Background: the front half of a vane chamber in an air-driven swivel unit. Take z = 0 at the outer joint with the rear half, forward positive.
- Rear half: 130 mm outside, with a 122 mm register 2.35 mm deep. The inner joint faces meet at z = -2.5; the outer rim ends at z = -0.15, so that it stays clear.
- Chamber: 96 mm bore, end wall at z = 17.5, swept by soft seals.
- Two 5 mm pins at x = ±6.5, y = 39 hold a divider and enter the end wall by up to 3 mm.
- Hub: 35 mm, with a 47 mm bearing at z = 19.5 to 26.5 that must float 0.5 mm rearward.
- The flange ahead seats at z = 24.5 and has a 56 mm recess, 2.5 mm deep.
- M6 screws at 55.5 mm radius: six from the rear at 30°, 90° and so on; six from the front at 0°, 60° and so on. Each engages about 14 mm.
- 8 bar; no leakage at the joint.
- Yearly need: 600.

At 600 a year a casting tool would not pay, and the bores must be true to each other, so the part is turned from 6061-T6 bar in two chuckings and anodised.

The register spigot seats on its inner face at z = -2.5, so the chamber wall closes without a gap. A groove there takes a 100 x 1.5 mm O-ring. Pressure inside its 103 mm groove pulls with at most 0.8 × π/4 × 103² = 6.7 kN, or 1.1 kN on each of six screws.

The body is 27 mm thick over the spigot, and each tapped hole is drilled 19 mm deep. Holes from the two faces would meet if they were in line, so the patterns sit 30° apart.

The bearing pocket starts at z = 19 to give the float. The boss round it is 56 mm across and 2 mm high, and centres the flange. Chamber wall and end face are finished to Ra 0.4 for the seals. A tapered mouth leads them in.

CAD program (CadQuery, mm):

```python
"""Front housing."""

import math
import cadquery as cq

RING_L = 19
REAR_L = 26
FRONT_L = 24.5
REAR_AT = RING_L
FRONT_AT = REAR_AT + REAR_L
FLANGE_AT = FRONT_AT + FRONT_L
HOUSING_D = 130
EDGE, LEAD = 0.3, 0.5  # broken edges, lead-in chamfers
PILOT_PLAY = 0.05
M6 = dict(d=6, core=5)
POINT = 140  # drills
BOLT_R = 55.5
RING_BOLTS = range(30, 360, 60)
FLANGE_BOLTS = range(0, 360, 60)
HOUSING_TAP = (16, 19)  # thread and drill depth
CORD, CORD_ROOM = 1.5, 1.2  # static O-rings, squeezed 20 %
CHAMBER_R = 48
CHAMBER_L = 39.5
REAR_WALL = 4
FRONT_DEEP = CHAMBER_L - (REAR_L - REAR_WALL)
JOINT_D = 122
JOINT_L = 2.5
JOINT_RING, JOINT_GROOVE = 100, 2
RAMP, RAMP_L = 0.6, 2.5  # lead-in for the seals' lips
DOWEL_D = 5
DOWEL_X = 6.5
DOWEL_Y = 39
DOWEL_DEEP = 3
DOWELS = [(-DOWEL_X, DOWEL_Y), (DOWEL_X, DOWEL_Y)]
FRONT_BEARING = (35, 47, 7, 39)
BOSS_D, BOSS_L = 56, 2  # centres the port flange
FRONT_BEARING_AT = FLANGE_AT + BOSS_L - FRONT_BEARING[2]
FLOAT = 0.5  # the rear bearing locates the hub; the front one's outer ring is free by so much each way


def polar(r, angle):
    return r * math.sin(math.radians(angle)), r * math.cos(math.radians(angle))


def corners(section):
    """Each corner (r, z) or (r, z, chamfer) of a closed section, as its one or two points."""
    out = []
    for k, (r, z, *size) in enumerate(section):
        ends = [section[k - 1][:2], section[(k + 1) % len(section)][:2]] if size else []
        out.append([(r + (a - r) * size[0] / math.dist((a, b), (r, z)), z + (b - z) * size[0] / math.dist((a, b), (r, z))) for a, b in ends] or [(r, z)])
    return out


def turned(section):
    """A turned piece: its half section revolved about z."""
    points = [p for corner in corners(section) for p in corner]
    return cq.Workplane("XZ").polyline(points).close().revolve(360, (0, 0, 0), (0, 1, 0))


def hole(first, second, mouth):
    """A stepped hole from z = 0 down: (diameter, depth) for each step, a drill's point and a chamfered mouth."""
    (d1, depth1), (d2, depth2) = first, second
    tip = d2 / 2 / math.tan(math.radians(POINT / 2))
    return turned([
        (0, 1), (d1 / 2 + mouth, 1), (d1 / 2 + mouth, 0), (d1 / 2, -mouth), (d1 / 2, -depth1),
        (d2 / 2, -depth1), (d2 / 2, -depth2), (0, -depth2 - tip)])


def tapped(screw, depths, mouth=EDGE):
    return hole((screw["d"], depths[0]), (screw["core"], depths[1]), mouth)


def reamed(d, depth):
    return hole((d, depth), (d - 0.2, depth + 0.6), EDGE)


def on_front(cutter, points, z):
    tool = cutter.val()
    return cq.Workplane("XY", origin=(0, 0, z)).pushPoints(points).eachpoint(lambda loc: tool.moved(loc), True)


def on_rear(cutter, points, z=0):
    return on_front(cutter.rotate((0, 0, 0), (1, 0, 0), 180), points, z)


def bolt_circle(angles):
    return [polar(BOLT_R, a) for a in angles]


FRONT_POCKET_Z = FRONT_BEARING_AT - FLOAT - FRONT_AT
FRONT_HOLE_D = FRONT_BEARING[0] + 0.4
JOINT_GROOVE_D = JOINT_RING + 2 * CORD  # the pressure lays the ring against the groove's outer wall
FRONT_SECTION = [
    (CHAMBER_R, RAMP_L - JOINT_L), (CHAMBER_R + RAMP, -JOINT_L), ((JOINT_D - PILOT_PLAY) / 2, -JOINT_L, LEAD), ((JOINT_D - PILOT_PLAY) / 2, 0),
    (HOUSING_D / 2, 0, EDGE), (HOUSING_D / 2, FRONT_L, EDGE), ((BOSS_D - PILOT_PLAY) / 2, FRONT_L), ((BOSS_D - PILOT_PLAY) / 2, FRONT_L + BOSS_L, EDGE),
    (FRONT_BEARING[1] / 2, FRONT_L + BOSS_L, LEAD), (FRONT_BEARING[1] / 2, FRONT_POCKET_Z), (FRONT_HOLE_D / 2, FRONT_POCKET_Z),
    (FRONT_HOLE_D / 2, FRONT_DEEP, EDGE), (CHAMBER_R, FRONT_DEEP)]

joint_groove = (
    cq.Workplane("XY", origin=(0, 0, -JOINT_L))
    .circle(JOINT_GROOVE_D / 2)
    .circle(JOINT_GROOVE_D / 2 - JOINT_GROOVE)
    .extrude(CORD_ROOM)
)
bolt_hole = tapped(M6, HOUSING_TAP, EDGE / 2)

housing = (
    turned(FRONT_SECTION)
    .cut(joint_groove)
    .cut(on_rear(bolt_hole, bolt_circle(RING_BOLTS), -JOINT_L))
    .cut(on_front(bolt_hole, bolt_circle(FLANGE_BOLTS), FRONT_L))
    .cut(on_rear(reamed(DOWEL_D, DOWEL_DEEP), DOWELS, FRONT_DEEP))
)

result = housing
```
